The left front arm of a small quadcopter is open underneath; this part closes it, supports the drive from below and reaches the ground 26.5 mm lower. From the hinge axis, at the level of the arm's underside, the arm is a round barrel of 6.8 mm bore about that axis, then a channel 8.2 mm wide inside as far as 56.5 mm and, beyond a gap 4.8 mm wide, a round pod of 7.6 mm inner radius about the rotor axis at 66 mm; a fixed 3.6 mm hinge pin enters from below, an 8 mm motor lies from 40.4 to 56.4 mm with its axis 5.05 mm up and its pinion, 3.5 mm across, reaching to 62.2 mm, and a bush, 4.6 mm across with a flat, stands round the rotor axis from 1 to 2.6 mm up. The 1.5 mm rotor shaft in this bush ends 0.7 mm up, and must be backed from below while the rotor's hub is pressed on. The arm takes 1.4 mm screws at 21 mm, in a boss that starts 2.1 mm up, and, beside the rotor axis, at ±9.2 mm, in lugs that start 4 mm up; below these the pod's wall has notches 3.9 mm wide. Landings put 5 N on the foot from below or any side, and the yearly need is 200,000.

Cover, lower bearing seat and leg share one ABS moulding, so the landing load passes to the screws without another joint.

The plate is 0.95 mm thick. Under the rotor it becomes a dish: a rim 3.3 mm high fits the pod with 0.04 mm a side and centres the bush's seat, and five ribs tie the two together. The rim also joins the leg to the two outer screw lugs, which are stepped so that the screw heads lie flush underneath.

The leg tapers from about 8.4 × 6 mm to 5.6 × 2.9 mm and stands 43° off the arm's line. It is cored 15 mm deep from above to avoid a thick, slow-cooling root. There, 5 N × 26.5 mm over a section modulus of 35 mm³ makes about 4 MPa. The dish is more flexible and will yield first, so it needs a push test.

Two saddles cradle the motor, and a 3.72 mm bore turns on the hinge pin.

CAD program (CadQuery, mm):

```python
"""Leg cover left."""

import math
import cadquery as cq

DRAFT = 0.7  # upright walls lean
LEAN = math.tan(math.radians(DRAFT))
HINGE_PLAY = 0.12
BUSH_PRESS = 0.06
LEAD_IN = 0.3
SMALL_CLEAR = 1.6
HEAD_WELL_D = 2.9
HEAD_WELL = 1.15
FRONT = dict(z=26.5, length=66)
ARM_W = 10
ARM_WALL = 0.9
ROOT_H = 9
POD_R = 8.6
POD_WALL = 1
LUG_Y = 9.2
LUG_D = 3.2
LUG_Z = 4
LUG_STEP = LUG_Y - HEAD_WELL_D / 2
COVER_T, COVER_SCREW_X = 0.95, 21
COVER_FLAT = 2.8  # the gate stands on a flat at the cover's root, so that its vestige clears the barrel's bore
PIVOT_D = 3.6
PIVOT_H = 2.3
BARREL_BORE = 6.8
LEDGE_R = 7.1
RIM_R, RIM_TOP, RIM_NOTCH, RIM_FIT = 6.6, 3.3, 2.6, 0.04  # the cover's rim pilots in the pod and ties the screw lugs to the leg
SPOKES, SPOKE_TOP = (0, 90, -90, 135, -135), 2.3  # ribs from the lower bush to that rim
LEG_ANGLE = -43
LEG_TOP = [(2.3, 3.4), (6.9, 4.2), (8.3, 2.8)]  # half of its section: out from the rotor axis, across
LEG_FOOT = [(2.7, 2.3), (4.9, 2.8), (5.6, 1.9)]
LEG_CORE, LEG_CORE_DEPTH = ([(3.4, 2.3), (5.8, 2.5), (6.2, 1.6)], [(3.7, 1.6), (4.9, 1.8), (5.2, 1.1)]), 15
MOTOR_D = 8
MOTOR_L = 16
MOTOR_Z = 5.05
MOTOR_FACE = 9.6
CRADLES = (13.4, 23.6)
BUSH_D = 4.6
BUSH_L = 1.6
BUSH_Z = 1
BUSH_BOSS, BUSH_FLAT = 6.4, 2
SHAFT_D = 1.5


def inset(points, by):
    """A polygon with each side moved inward."""
    sides = list(zip(points, points[1:] + points[:1]))
    turn = math.copysign(1, sum(a[0] * b[1] - b[0] * a[1] for a, b in sides))
    normals = [cq.Vector(a[1] - b[1], b[0] - a[0], 0).normalized() * turn for a, b in sides]
    moved = [cq.Vector(p[0], p[1], 0) + (m + n) * (by / (1 + m.dot(n))) for p, m, n in zip(points, normals[-1:] + normals, normals)]
    return [(p.x, p.y) for p in moved]


def slab(x0, x1, y0, y1, z0, z1):
    return cq.Workplane("XY").box(x1 - x0, y1 - y0, z1 - z0, centered=False).translate((x0, y0, z0))


def peg(x, y, d, z0, z1):
    """A round of diameter d from z0 to z1."""
    return cq.Workplane("XY", origin=(x, y, z0)).circle(d / 2).extrude(z1 - z0)


def leg_ring(half, z, by=0):
    points = inset(half + [(u, -v) for u, v in half[::-1]], by)
    return cq.Wire.makePolygon([cq.Vector(x, y, z) for x, y in points], close=True)


def leg_loft(rings):
    """A solid through the rings, turned to the leg's place."""
    solid = cq.Solid.makeLoft(rings, True)
    return cq.Workplane(obj=solid).rotate((0, 0, 0), (0, 0, 1), LEG_ANGLE).translate((FRONT["length"], 0, 0))


length, fit = FRONT["length"], 0.1
bar_end = length - MOTOR_FACE - fit
bar_start = BARREL_BORE / 2 + 1.2

plate = (
    cq.Workplane("XY")
    .circle(BARREL_BORE / 2 - fit)
    .extrude(COVER_T)
    .moveTo(bar_end / 2, 0)
    .rect(bar_end, BARREL_BORE - 2 * fit)
    .extrude(COVER_T)
    .moveTo((bar_start + bar_end) / 2, 0)
    .rect(bar_end - bar_start, ARM_W - 2 * (ARM_WALL + fit))
    .extrude(COVER_T)
    .moveTo(length - MOTOR_FACE - 1 + 2.5, 0)
    .rect(5, 4.5)
    .extrude(COVER_T)
    .moveTo(length, 0)
    .circle(LEDGE_R)
    .extrude(COVER_T)
)

# Rim, spokes and screw lugs: a dish that carries the lower bush and the leg
outer, edge = POD_R - POD_WALL - RIM_FIT, 0.2
rim = (
    cq.Workplane("XZ", origin=(length, 0, 0))
    .polyline([
        (RIM_R - RIM_TOP * LEAN, 0),
        (outer, 0),
        (outer - (RIM_TOP - edge) * LEAN, RIM_TOP - edge),
        (outer - RIM_TOP * LEAN - edge, RIM_TOP),
        (RIM_R, RIM_TOP),
    ])
    .close()
    .revolve(360, (0, 0), (0, 1))
)
notch_top = RIM_TOP + 1
notch_foot = 2.3 - (notch_top - RIM_NOTCH) * LEAN
notch = (
    cq.Workplane("YZ", origin=(length - POD_R, 0, 0))
    .polyline([(-2.3, notch_top), (-notch_foot, RIM_NOTCH), (notch_foot, RIM_NOTCH), (2.3, notch_top)])
    .close()
    .extrude(POD_R - BUSH_BOSS / 2)
)
plate = plate.union(rim).cut(notch)

spoke = slab(BUSH_BOSS / 2 - 0.4, LEDGE_R, -0.5, 0.5, 0.5, SPOKE_TOP)
for angle in SPOKES:
    plate = plate.union(spoke.rotate((0, 0, 0), (0, 0, 1), angle).translate((length, 0, 0)))

for way in (1, -1):
    step_y = sorted((way * (RIM_R - 0.4), way * LUG_STEP))
    lug_y = sorted((way * (RIM_R - 0.4), way * LUG_Y))
    lug_r, lug_h = (LUG_D + 0.3) / 2, LUG_Z - HEAD_WELL
    plate = (
        plate.union(slab(length - LUG_D / 2, length + LUG_D / 2, *step_y, 0, 2 * COVER_T))
        .union(slab(length - LUG_D / 2, length + LUG_D / 2, *lug_y, HEAD_WELL, LUG_Z))
        .union(cq.Workplane(obj=cq.Solid.makeCone(lug_r, lug_r - lug_h * LEAN, lug_h, cq.Vector(length, way * LUG_Y, HEAD_WELL))))
    )

bush_mouth = BUSH_Z + BUSH_L - 0.15
plate = (
    plate.union(peg(COVER_SCREW_X, 0, HEAD_WELL_D + 2, 0, HEAD_WELL + COVER_T))
    .union(peg(0, 0, PIVOT_D + 2.1, 0, PIVOT_H + 0.2))
    .union(peg(length, 0, BUSH_BOSS, 0, bush_mouth))
    .cut(slab(-ARM_W, -COVER_FLAT, -ARM_W, ARM_W, -1, ROOT_H))
)

for x in CRADLES:
    plate = plate.union(slab(length - x - 0.5, length - x + 0.5, -2.6, 2.6, 0.5, COVER_T + 0.9))
motor = (
    cq.Workplane("YZ", origin=(length - MOTOR_FACE - MOTOR_L, 0, MOTOR_Z))
    .circle((MOTOR_D + 0.04) / 2)
    .extrude(MOTOR_L)
)
plate = plate.cut(motor)

foot = -FRONT["z"]
leg = leg_loft([leg_ring(LEG_TOP, 0), leg_ring(LEG_FOOT, foot + 0.6), leg_ring(LEG_FOOT, foot, 0.5)])
leg_pocket = leg_loft([leg_ring(LEG_CORE[0], COVER_T + 0.1), leg_ring(LEG_CORE[1], -LEG_CORE_DEPTH)])
plate = plate.union(leg).cut(leg_pocket)

pivot_r = (PIVOT_D + HINGE_PLAY) / 2
plate = plate.cut(peg(0, 0, 2 * pivot_r, -1, 4)).cut(
    cq.Workplane(obj=cq.Solid.makeCone(pivot_r + LEAD_IN, pivot_r, LEAD_IN))
)

# A bush's pocket, with the flat that keeps it from turning and a lead-in round its mouth
seat_d = BUSH_D - BUSH_PRESS
flat = BUSH_FLAT - BUSH_PRESS / 2
seat = peg(length, 0, seat_d, BUSH_Z, bush_mouth + 0.5).cut(
    slab(length + flat, length + BUSH_D, -BUSH_D, BUSH_D, BUSH_Z - 1, bush_mouth + 1.5)
)
land = (
    cq.Workplane("XZ", origin=(length, 0, 0))
    .polyline([
        (flat + 2 * LEAD_IN, bush_mouth + LEAD_IN),
        (flat - LEAD_IN, bush_mouth - 2 * LEAD_IN),
        (BUSH_D, bush_mouth - 2 * LEAD_IN),
        (BUSH_D, bush_mouth + LEAD_IN),
    ])
    .close()
    .extrude(BUSH_D, both=True)
)
lead_in = cq.Workplane(
    obj=cq.Solid.makeCone(
        seat_d / 2 - 0.1,
        seat_d / 2 + LEAD_IN + 0.1,
        LEAD_IN + 0.2,
        cq.Vector(length, 0, bush_mouth - LEAD_IN - 0.1),
    )
).cut(land)
# The shaft's end runs free in a hole, through which an anvil backs it while the hub is pressed on
plate = plate.cut(seat).cut(lead_in).cut(peg(length, 0, SHAFT_D + 0.7, -1, 2))

plate = plate.cut(peg(COVER_SCREW_X, 0, SMALL_CLEAR, -1, 3)).cut(peg(COVER_SCREW_X, 0, HEAD_WELL_D, -1, HEAD_WELL))
for way in (1, -1):
    plate = plate.cut(peg(length, way * LUG_Y, SMALL_CLEAR, 0, 5))

result = plate
```
